- Takes the drive from a mixer's motor into the shaft of its jar.
- Datum: the face toward the jar; depths count downward from it.
- Motor's coupler: four slots at 90 degrees for vanes up to 3 mm thick and 32 mm across. It reaches up to 3.5 mm below the datum, and has room for vanes to about 12.5 mm and, in its middle, for a 14 mm hub as deep.
- The jar is set down blind, so the two must find mesh by themselves.
- Shaft side: a steel threaded insert, flush with the datum, 8.5 mm across and 9.5 mm long, with an 11 x 1.5 mm flange, a groove and a knurl that takes the torque. A shim, 14 mm across, lies on the datum face.
- 2 N m in a jam; 18,000 rpm without load; small misalignment.
- Drips of water and food.
- Production: 200,000 a year.

Two hard couplers would rattle and wear each other, so this one is nylon, PA6, moulded over the steel insert.

Four vanes, 3 mm thick at the root and 32 mm across, fill the motor's slots. In a jam each takes 2 N m / (4 × 11.5 mm) ≈ 43 N at the middle of its free width. They stand on a disc, 34 mm across and 3 mm thick, and join a 14 mm hub, which leaves about 2.7 mm of nylon round the insert. Corners at hub and disc are rounded, because a sharp one would start a crack there.

The vanes end 12.5 mm below the datum in ridged roofs, 2 mm high. If a ridge lands at the edge of a slot, its slope turns the coupler until it drops into mesh. On a flat tooth top, about 15 mm wide at the middle of the vanes, it would just stand there, so the motor's teeth must have sloping tops too; make sure of this before the mould is cut. One degree of draft thins the vanes toward their tips, which frees the mould and adds some slack for misalignment.

The part in CadQuery (millimetres):

```python
"""Coupler. A disc with four vanes for the motor's coupler; it hangs with the vanes down, and their roofs guide it into mesh.

Drawn upside down: the datum face is z = 0, and z is the depth below it. The seat of the insert's knurl is drawn plain.
"""

from math import radians, tan
import cadquery as cq

DRAFT = tan(radians(1))
INSERT_D, INSERT_L, INSERT_FLANGE_D, INSERT_FLANGE_T = 8.5, 9.5, 11, 1.5
GROOVE_D, GROOVE_Z, GROOVE_W = 7.7, 5, 1.5
COUPLER_D, COUPLER_T, COUPLER_HUB, COUPLER_H, VANES, VANE_T, ROOF = 34, 3, 14, 12.5, 4, 3, 2


def make_insert():
    return (
        cq.Workplane("XY")
        .circle(INSERT_FLANGE_D / 2).extrude(INSERT_FLANGE_T)
        .faces(">Z").workplane().circle(INSERT_D / 2).extrude(GROOVE_Z - INSERT_FLANGE_T)
        .faces(">Z").workplane().circle(GROOVE_D / 2).extrude(GROOVE_W)
        .faces(">Z").workplane().circle(INSERT_D / 2).extrude(INSERT_L - GROOVE_Z - GROOVE_W)
    )


eaves, half = COUPLER_H - ROOF, VANE_T / 2 - (COUPLER_H - ROOF) * DRAFT
envelope = cq.Workplane(obj=cq.Solid.makeCone(COUPLER_D / 2 - 1, COUPLER_D / 2 - 1 - COUPLER_H * DRAFT, COUPLER_H))
vane = (
    cq.Workplane("YZ")
    .polyline([(-VANE_T / 2, 0), (-half, eaves), (0, COUPLER_H + 0.3), (half, eaves), (VANE_T / 2, 0)])
    .close()
    .extrude(COUPLER_D / 2, both=True)
    .edges(">Z").fillet(0.3)
    .intersect(envelope)
)
coupler = vane
for i in range(1, VANES // 2):
    coupler = coupler.union(vane.rotate((0, 0, 0), (0, 0, 1), i * 360 / VANES))

hub = (
    cq.Workplane(obj=cq.Solid.makeCone(COUPLER_HUB / 2, COUPLER_HUB / 2 - COUPLER_H * DRAFT, COUPLER_H))
    .faces(">Z").edges().chamfer(ROOF / 2)
)
coupler = coupler.union(hub)

# the upright corners between the vanes and the hub
coupler = (
    coupler.edges()
    .filter(lambda e: e.BoundingBox().zlen > eaves - 0.1 and e.Center().Length < COUPLER_HUB)
    .fillet(1)
)

coupler = coupler.union(cq.Workplane("XY").circle(COUPLER_D / 2).extrude(COUPLER_T))
disc_top = coupler.faces("|Z").faces(">Z[-2]").val()
foot = [edge for wire in disc_top.innerWires() for edge in wire.Edges()]
coupler = coupler.newObject(foot).fillet(0.7)

result = coupler.cut(make_insert())
```
